Shelves in a dry cabinet hang on removable clips. This part stands against the stainless wall and holds the clips at any height the user picks.

- Room: 1,599 mm high from the cabinet's floor. Shelves end 22.8 mm from the wall and need 1.5 mm clear.
- Clip: a hooked tongue, 19 mm wide and 6.1 mm high, goes straight in and drops over an edge. Inside, the hook is 3.2 mm wide, of which its bend leaves 1.2 mm as a flat seat, and it reaches 5 mm back from the front face. The clip's body is 26 mm wide and leans on the front face down to 28 mm below that edge.
- Load: 320 N per clip, up to 24 mm from the face; five clips at once.
- Steps of 30 mm or less, from 50 to 1,500 mm above the floor.
- Dry nitrogen inside, isopropanol when cleaned.
- Needed: 2,000 a year.

The hook needs a hollow behind a thin face, so the upright is a U with its web toward the shelves and its legs welded to the wall. It is 80 mm wide and 20.8 mm deep, which leaves 2 mm to the shelf's end.

I take 1.2 mm 304: it welds to the wall and is just as thick as the hook's flat seat is wide. Slots of 20 x 6.5 mm let the tongue in with 0.5 mm to spare each side and 0.4 mm in height. The 26 mm body is wider than the slot, so it bears on 3 mm of web at either side, and its heel lands on solid steel below the next slot. Bearing on the slot's edge is 320 / (19 x 1.2) = 14 MPa.

There are 63 slots at 25 mm, with 18.5 mm of steel between them. The lowest has its edge 23 mm above the floor and takes no clip, as the clip reaches 28 mm down; the seats start with the next, at 48 mm. One punch on the turret makes them all in a sheared strip, which is then folded. The length of 1,598 mm leaves 1 mm at the top.

CAD program (CadQuery, mm):

```python
"""Upright, lying on its web's front face (z = 0), legs toward +Z.

X runs up the wall from the cabinet's floor at x = 0.
TOP, FLOOR and SLOT_Z are heights above the ground that the cabinet stands on.
"""

import cadquery as cq

WALL = 1.2
TOP = 1831
DECK_RIM = 45
FLOOR = 187
UPRIGHT_W = 80
UPRIGHT_D = 20.8
SLOT_W, SLOT_H, SLOT_PITCH, SLOT_Z, SLOTS = 20, 6.5, 25, 210, 63

length = TOP - DECK_RIM - 1 - FLOOR

inside = (
    cq.Workplane("XY", origin=(0, 0, WALL))
    .box(length, UPRIGHT_W - 2 * WALL, UPRIGHT_D, centered=(False, True, False))
    .edges("|X and <Z")
    .fillet(WALL)
)

slots = (
    cq.Workplane("XY")
    .pushPoints([(SLOT_Z - FLOOR + SLOT_H / 2 + k * SLOT_PITCH, 0) for k in range(SLOTS)])
    .rect(SLOT_H, SLOT_W)
    .extrude(2 * WALL, both=True)
)

upright = (
    cq.Workplane("XY")
    .box(length, UPRIGHT_W, UPRIGHT_D, centered=(False, True, False))
    .edges("|X and <Z")
    .fillet(2 * WALL)
    .cut(inside)
    .cut(slots)
)

result = upright
```
